- Carries a 60 mm servo on the side of a gearbox, in line with its input shaft. 400 a year.
- Datum: the seat on the gearbox's bearing case and the input axis; z toward the servo, y up.
- Bearing case: 51.98 spigot, 13 long; M4 threads 9.5 deep at (±25, ±16.5).
- Servo face at z 27: pilot 50, 3 high; four M5 on a 70 circle, at 45°.
- A shaft clamp turns inside, sweeping 47.2 mm diameter at z 14 to 23. Its screw stops with its head up, at x 14, z 18.5, and must be reached with a 4 mm key when the servo is on.
- The opening for the key must close against splashes.
- Height limit: 32 from the axis. Motor torque: 5.2 N m.

What matters is that servo and input shaft share an axis, since the shaft is clamped rigidly. Both pilots are therefore bored in one set-up. The block is milled from 6061-T6 plate, 60 square and 27 thick.

The bore is 50 right through, which fits the servo's pilot and leaves 1.4 mm round the clamp. From the gearbox side it opens to 52, 13.5 deep, so the spigot's end never bottoms.

M4 x 25 screws hold the block, with heads seated 10 under the servo's face. Four M5 threads, 10 deep, take the servo.

The key goes in through a hole in the top, at x 14 and z 18.5. It is tapped M8 for a set screw, but only 7 deep, so the plug jams at the thread's end before it can reach the turning clamp. The block is black anodised, with the pilots masked.

The model, in CadQuery:

```python
"""Motor adapter."""

import math
import cadquery as cq

EDGE = 0.4  # edge break, and the mouth of a hole
PITCH = {3: 0.5, 4: 0.7, 5: 0.8, 6: 1.0, 8: 1.25}  # ISO metric coarse
TAP_DRILL = {3: 2.5, 4: 3.3, 5: 4.2, 6: 5.0, 8: 6.8}
CLEARANCE = {3: 3.4, 4: 4.5, 5: 5.5, 8: 9.0}
COUNTERBORE = {4: 7.5, 8: 14.0}
FRAME = 120
BLOCK, BLOCK_R, CASE_THICK, ADAPTER_THICK = 60, 3, 20, 27
CASE_SPIGOT_D = 52
CASE_TAIL = 13
ADAPTER_HOLES = [(a * 25, b * 16.5) for a in (-1, 1) for b in (-1, 1)]
ADAPTER_SCREW = (4, 25)
ADAPTER_SCREW_SUNK = 10
MOTOR_PILOT = 50
MOTOR_CIRCLE = 70
MOTOR_THREAD = 5
MOTOR_PILOT_DEPTH = 4
MOTOR_THREAD_DEPTH = 10
ADAPTER_RECESS = CASE_TAIL + 0.5
ACCESS_PLUG = (8, 6)
ACCESS_DEPTH = 7
CLAMP_WIDTH = 9
CLAMP_SCREW_AT = 14
CASE_X = FRAME / 2
ADAPTER_X = CASE_X + CASE_THICK
MOTOR_X = ADAPTER_X + ADAPTER_THICK
TAIL_X = MOTOR_X - MOTOR_PILOT_DEPTH
CLAMP_X = TAIL_X - CLAMP_WIDTH


def circle_points(diameter, count, start=0):
    turns = [math.radians(start + 360 * k / count) for k in range(count)]
    return [(diameter / 2 * math.cos(a), diameter / 2 * math.sin(a)) for a in turns]


def drilled_depth(size, thread_depth):
    return thread_depth + 2 * PITCH[size]


def plain_hole(body, points, diameter, depth, mouth=EDGE):
    return body.pushPoints(points).cskHole(diameter, diameter + 2 * mouth, 90, depth)


def tapped_hole(body, points, size, depth, drilled=None, mouth=EDGE):
    body = plain_hole(body, points, size, depth, mouth)
    return body.pushPoints(points).hole(TAP_DRILL[size], drilled or drilled_depth(size, depth))


def sunk_hole(body, points, size, sunk, depth, counterbore=None):
    body = plain_hole(body, points, counterbore or COUNTERBORE[size], sunk)
    return body.pushPoints(points).hole(CLEARANCE[size], depth)


MOTOR_POINTS = circle_points(MOTOR_CIRCLE, 4, 45)
ACCESS_Z = CLAMP_X + CLAMP_WIDTH / 2 - ADAPTER_X

adapter = (
    cq.Workplane("XY")
    .box(BLOCK, BLOCK, ADAPTER_THICK, centered=(True, True, False))
    .edges("|Z")
    .fillet(BLOCK_R)
    .faces("|Z")
    .edges()
    .chamfer(EDGE)
)

adapter = adapter.faces("<Z").workplane(origin=(0, 0, 0))
adapter = plain_hole(adapter, [(0, 0)], CASE_SPIGOT_D, ADAPTER_RECESS)

adapter = adapter.faces(">Z").workplane(origin=(0, 0, ADAPTER_THICK))
adapter = plain_hole(adapter, [(0, 0)], MOTOR_PILOT, ADAPTER_THICK)  # 50 H7
adapter = tapped_hole(adapter, MOTOR_POINTS, MOTOR_THREAD, MOTOR_THREAD_DEPTH)
adapter = sunk_hole(adapter, ADAPTER_HOLES, ADAPTER_SCREW[0], ADAPTER_SCREW_SUNK, ADAPTER_THICK)

# the key's way to the clamp screw
adapter = adapter.faces(">Y").workplane(origin=(CLAMP_SCREW_AT, BLOCK / 2, ACCESS_Z))
adapter = tapped_hole(adapter, [(0, 0)], ACCESS_PLUG[0], ACCESS_DEPTH, drilled=BLOCK / 3)

result = adapter
```
